Inside a benchtop spectrophotometer two toothed wheels, one with the grating and one with the filters, swing on upright pins. We need 4,000 of these pins a year, two for each instrument.

- It stands in a hole 4.00 mm across, right through a boss of glass-filled polyester 10 high and 9.5 across. Heights count from the boss's top face.
- The wheel's hub rests on that face. It is 12 high and 10 across, with a bore of 6.00. It must turn freely, but not lift off.
- Sideways play costs accuracy: 0.05 at the grating's teeth is 1.4 nm, of 2 nm allowed in all.
- The grating's mount is lowered over the pin, with an opening 13 wide. The grating's underside is then at a height of 15.5.
- A spring pulls the grating's wheel sideways with up to 1.7 N, at a height of 10.5.
- The pin must not work loose between 5 and 40 °C.

Play is what matters here, since the load is slight: 1.7 N × 10.5 mm on a 4 mm shank is about 3 MPa.

The pin is turned from stainless 303, which machines freely. Shank, journal and head are cut in one chucking, so they share an axis. The journal is 5.97 in a bore of 6.00. The wheel can sit 0.015 off centre, worth 0.4 nm at the teeth.

The shank is 4.03 for a hole of 4.00, and presses in. Its knurl is drawn plain. At 9 long it stops 1 short of the hole's lower end. The step under the journal lands on the boss and sets the height. The journal is 12.2 long for a hub of 12, which leaves 0.2 of end play however hard the pin is pressed.

The head, 9 across and 2 thick, keeps the hub down. Its top is at 14.2, which is 1.3 under the grating, and it clears the mount's opening by 2 at each side.

The model, in build123d:

```python
"""Pivot pin."""

from build123d import *

PIVOT_PROFILE = [(3.4, -9), (4.03, -8), (4.03, 0), (5.4, 0), (5.97, 0.5), (5.97, 12.2), (9, 12.2), (9, 14.2)]


def outline(points, r=0):
    wire = Wire.make_polygon(points)
    face = Face(wire.fillet_2d(r, wire.vertices()) if r > 0 else wire)
    return face if face.normal_at().Z > 0 else outline(points[::-1], r)


def turned(profile):
    with BuildSketch(Plane.XZ) as s:
        add(outline([(d / 2, z) for d, z in profile]))
    revolve(s.sketch, Axis.Z)


with BuildPart() as p:
    turned([(0, PIVOT_PROFILE[0][1]), *PIVOT_PROFILE, (0, PIVOT_PROFILE[-1][1])])

result = p.part
```
